A roller screw bends the elbow of a prosthetic arm. This part holds its nut and hangs it on the upper arm, turning there through about 135°. We build 12 a year.

Put z = 0 on the pivot axis, with +z along the screw toward the motor. Two fixed 8 mm pins lie on that axis and end 7.9 mm from the middle. They run in flanged bushes, 10 mm outside, with 15 mm flanges 0.95 mm thick. The cheeks that hold the pins are 24 mm apart.

The nut's body is 14.8 mm across and 7 mm long; its M10 × 0.75 nose adds 5 mm. The 5 mm screw runs right through. With the arm straight, an 18 mm bearing cup comes down to z = 7.35 and its flange to z = 12.65.

The greatest load is 3,500 N along the screw, when the wearer leans on the hand.

The nut should sit as near the pivot axis as it can, because stroke is lost for every millimetre it stands off. I seat its body at z = −0.4, so that it ends at 6.6, clear of the descending cup. The bush holes then break into the 15.2 mm nut bore. That is harmless, as the pins end 0.5 mm outside the nut.

Above the nut the bore widens to 18.6 mm and forms a hood, into which the bearing cup slides when the arm is straight. The block ends at z = 12, 0.65 mm below the cup's flange.

Across the pivots it measures 21.8 mm. With both bush flanges that leaves 0.15 mm a side between the cheeks. Each bush carries 1,750 N on about 8 × 4 mm, or 55 MPa.

I mill it from 7075 aluminium, 20.8 × 21.8 × 20 mm. The hood's wall is 1.1 mm at its thinnest, on the two sides without bushes, where it carries little. Over the bushes it is 1.6 mm, and there it bears load: when the screw pushes, the nut presses down on its seat, and the pins hold the block by the tops of the bush holes. At 1,750 N a side, the bridge over each hole, taken as a beam of 15.4 mm between the middles of its legs, bends with 1,750 × (15.4 / 4 − 10 / 8) = 4,550 Nmm. Its section has 62 mm⁴, and the hood's rim lies 4.0 mm from its neutral axis, which makes about 295 MPa; 7075-T6 yields at about 500 MPa. So the hood must not be thinned or slotted over the bushes.

The model, in build123d:

```python
"""Nut carrier. Pivots on the upper arm at z = 0; its hood slides over the bearing cup when the arm is straight."""

from math import acos, radians, sin, tan
from build123d import *

NUT_SEAT = -0.4
NEEDLE_THRUST = (5, 15, 4)
PIVOT_D = 8
CARRIER_HALF = 10.9
Y = Vector(0, 1, 0)
Z = Vector(0, 0, 1)
CUT = Mode.SUBTRACT


def outline(points):
    """A polygon; a third number rounds that corner."""
    corners = []
    for k, (x, y, *r) in enumerate(points):
        here = Vector(x, y)
        back, on = ((Vector(*points[i % len(points)][:2]) - here).normalized() for i in (k - 1, k + 1))
        half = acos(max(-1, back.dot(on))) / 2
        corners.append([here + back * (r[0] / tan(half)), here + (back + on).normalized() * (r[0] / sin(half) - r[0]), here + on * (r[0] / tan(half))] if r and r[0] else [here])
    return closed(corners)


def closed(corners):
    edges = []
    for corner, following in zip(corners, corners[1:] + corners[:1]):
        if len(corner) == 3:
            edges.append(Edge.make_three_point_arc(*corner))
        if (corner[-1] - following[0]).length > 1e-6:
            edges.append(Edge.make_line(corner[-1], following[0]))
    return Face(Wire(edges))


def square(x0, x1, y0, y1, r=0):
    return outline([(x0, y0, r), (x1, y0, r), (x1, y1, r), (x0, y1, r)])


def sheet_plane(axis, lo, hi):
    """Sketches are drawn in (y, z) across x, in (x, z) across y and in (x, y) across z."""
    return {"x": Plane.YZ.offset(lo), "y": Plane.XZ.offset(-hi), "z": Plane.XY.offset(lo)}[axis]


def slab(sketches, axis, lo, hi, mode=Mode.ADD, at=Location()):
    """Extrudes sketches between two stations on an axis."""
    plane = at * sheet_plane(axis, *sorted((lo, hi))).location
    extrude([plane * face for face in (sketches if isinstance(sketches, list) else [sketches])], abs(hi - lo), dir=Plane(plane).z_dir, mode=mode)


def turn(profile, mode=Mode.ADD, at=(Location(),)):
    """Revolves a profile of (diameter, z) about z; a third number chamfers that corner."""
    points = []
    for k, (d, z, *c) in enumerate(profile):
        here = Vector(d / 2, z)
        neighbours = [Vector(profile[i % len(profile)][0] / 2, profile[i % len(profile)][1]) for i in (k - 1, k + 1)]
        points += [here + (other - here).normalized() * c[0] for other in neighbours] if c and c[0] else [here]
    solid = Solid.revolve(Plane.XZ * outline([(p.X, p.Y) for p in points]), 360, Axis.Z)
    add([place * solid for place in at], mode=mode)


def facing(point, way):
    return Plane(Vector(*point), z_dir=way).location


def holes(d, mouths, way, depth, blind=False, lead=0, at=Location()):
    """Drills from each mouth; a blind hole ends in the drill's point, and lead is the chamfer at the mouth."""
    mouth = [(d + 2 * lead, 0), (d, lead)] if lead else [(d, 0)]
    turn([(0, 0), *mouth, (d, depth), (0, depth + blind * d / 2 * tan(radians(20)))], CUT, [at * facing(p, way) for p in mouths])


half = CARRIER_HALF
with BuildPart() as carrier:
    slab(square(-10.4, 10.4, -half, half, 1.5), "z", -8, 12)
    holes(NEEDLE_THRUST[1] + 3.6, [(0, 0, 12)], -Z, 5.4)
    holes(15.2, [(0, 0, 12)], -Z, 12 - NUT_SEAT)
    holes(10, [(0, 0, -8)], Z, 8)
    for side in (-1, 1):
        holes(PIVOT_D + 2, [(0, side * half, 0)], -side * Y, 4.6, lead=0.3)

result = carrier.part
```
